- Closes the tool side of a swivel unit round its rotating output flange and keeps coolant from the bearing.
- Datum: output axis, z = 0 on the housing's top face.
- Housing: Ø88 H7 rebate, 2.75 deep, with a 1 mm O-ring at its floor; M3 threads on R55.3 at 60°, 120°, 180°, 240° and 300°.
- Bearing outer ring Ø85 stands 1 mm above the face and must not be touched.
- Flange Ø69.9 turns inside, with its own O-ring at z 3.2 to 5.2. The tool face is at z 7; stay below it.
- Mounting screws in Ø18 counterbores at 54 mm from the axis, at 90° and 270°, need free access.
- M5 threads for sensor brackets on R50 at 0° and ±30°; each bracket or its blanking disc needs a Ø18 seat.
- Inside pressure 0.2 bar; no bearing load. 800 a year.

The cover carries almost no force but must run close to a turning flange. It is turned from 6061 tube, notched and drilled on the mill, and hard anodised against coolant.

A Ø87.9 pilot, 2 mm long, centres it. The bore is Ø70.2, 0.15 mm clear of the flange all round, and the pilot's play can use only about 0.05 of that. The pilot squeezes the 1 mm O-ring into 0.75 mm. A Ø85.3 recess rises 0.2 mm above the bearing ring, so the cover never loads it.

The disc is Ø120 × 6.5, half a millimetre below the tool face. Two 18 mm notches, open to the rim, clear the mounting screws. The M3 heads sink into 3.4 mm counterbores. Three Ø18 seats, 4.5 mm deep, end in a Ø18.8 groove that a blanking disc can snap into.

The model, in build123d:

```python
"""Bearing cover."""

import math
from build123d import *

M3_CLEAR, M5_CLEAR = 3.4, 5.5
DRILL_POINT = 140
EASE, BREAK, LEAD_IN = 0.3, 0.4, 0.6  # chamfers: fine edges, broken edges, and where a seal or bearing goes on
HEIGHT = 80
TOP = HEIGHT / 2
MOUNT_Y = 54
MOUNT_CBORE = 18
UPPER_BEARING = (60, 85, 13)
UPPER_SEAT_Z = 28
REBATE_D = 88
PILOT_H = 2
DISC_D, DISC_H, DISC_BORE = 120, 6.5, 70.2
DISC_SCREW_R, DISC_SCREW_ANGLES = 55.3, (60, 120, 180, 240, 300)
DISC_CBORE, DISC_CBORE_DEPTH = 7, 3.4
SENSOR_R, SENSOR_ANGLES, SENSOR_D, SENSOR_DEPTH = 50, (-30, 0, 30), 18, 4.5
SENSOR_GROOVE_D, SENSOR_GROOVE_W = 18.8, 1  # the seat discs snap into it
DISC_PILOT_D, DISC_RECESS_D = REBATE_D - 0.1, UPPER_BEARING[1] + 0.3  # the pilot keeps the bore 0.1 or more off the flange
DISC_RECESS = UPPER_SEAT_Z + UPPER_BEARING[2] - TOP + 0.2  # clear of the outer ring


def polar(r, degrees):
    return r * math.cos(math.radians(degrees)), r * math.sin(math.radians(degrees))


def half_section(*points):
    """A turned piece's half section from (diameter, z) corners; a third number chamfers that corner."""
    with BuildSketch(Plane.XZ) as section:
        Polygon(*[(d / 2, z) for d, z in chamfered(points)], align=None)
    return section.sketch


def chamfered(points):
    """(diameter, z) corners, with each chamfer worked out as two corners."""
    out = []
    for k, (d, z, *size) in enumerate(points):
        if not size:
            out.append((d, z))
            continue
        for other in (points[k - 1], points[(k + 1) % len(points)]):
            run = math.hypot((other[0] - d) / 2, other[1] - z)
            out.append((d + (other[0] - d) * size[0] / run, z + (other[1] - z) * size[0] / run))
    return out


def drilled(*steps, mouth=0, flat=False):
    """The room of a stepped hole below z = 0: (diameter, depth) steps, a countersunk mouth, and the drill's point."""
    corners, depth = [(0, 0)], 0
    if mouth:
        corners.append((steps[0][0] + 2 * mouth, 0))
        depth = mouth
    for d, end in steps:
        corners += [(d, -depth), (d, -end)]
        depth = end
    point = 0 if flat else steps[-1][0] / 2 / math.tan(math.radians(DRILL_POINT / 2))
    with BuildPart() as room:
        revolve(half_section(*corners, (0, -depth - point)), Axis.Z)
    return room.part


DISC_SECTION = [
    (DISC_RECESS_D, -PILOT_H), (DISC_PILOT_D, -PILOT_H, EASE), (DISC_PILOT_D, 0), (DISC_D, 0, EASE), (DISC_D, DISC_H, BREAK),
    (DISC_BORE, DISC_H, EASE), (DISC_BORE, DISC_RECESS, LEAD_IN), (DISC_RECESS_D, DISC_RECESS)]

with BuildPart() as disc:
    revolve(half_section(*DISC_SECTION), Axis.Z)
    # Notches clear the mounting screws
    with BuildSketch():
        with PolarLocations(MOUNT_Y + MOUNT_CBORE / 2, 2, 90):
            SlotCenterToCenter(MOUNT_CBORE, MOUNT_CBORE)
    extrude(amount=DISC_H, mode=Mode.SUBTRACT)
    with BuildSketch(Plane.XY.offset(DISC_H)):
        with PolarLocations(MOUNT_Y + MOUNT_CBORE / 2, 2, 90):
            SlotCenterToCenter(MOUNT_CBORE, MOUNT_CBORE + 2 * EASE)
    extrude(amount=-EASE, taper=45, mode=Mode.SUBTRACT)
    with Locations(*[(*polar(DISC_SCREW_R, a), DISC_H) for a in DISC_SCREW_ANGLES]):
        add(drilled((DISC_CBORE, DISC_CBORE_DEPTH), (M3_CLEAR, DISC_H), mouth=EASE, flat=True), mode=Mode.SUBTRACT)
    with Locations(*[(*polar(SENSOR_R, a), DISC_H) for a in SENSOR_ANGLES]):
        add(drilled((SENSOR_D, SENSOR_DEPTH - SENSOR_GROOVE_W), (SENSOR_GROOVE_D, SENSOR_DEPTH), (M5_CLEAR, DISC_H), mouth=EASE, flat=True), mode=Mode.SUBTRACT)

result = disc.part
```
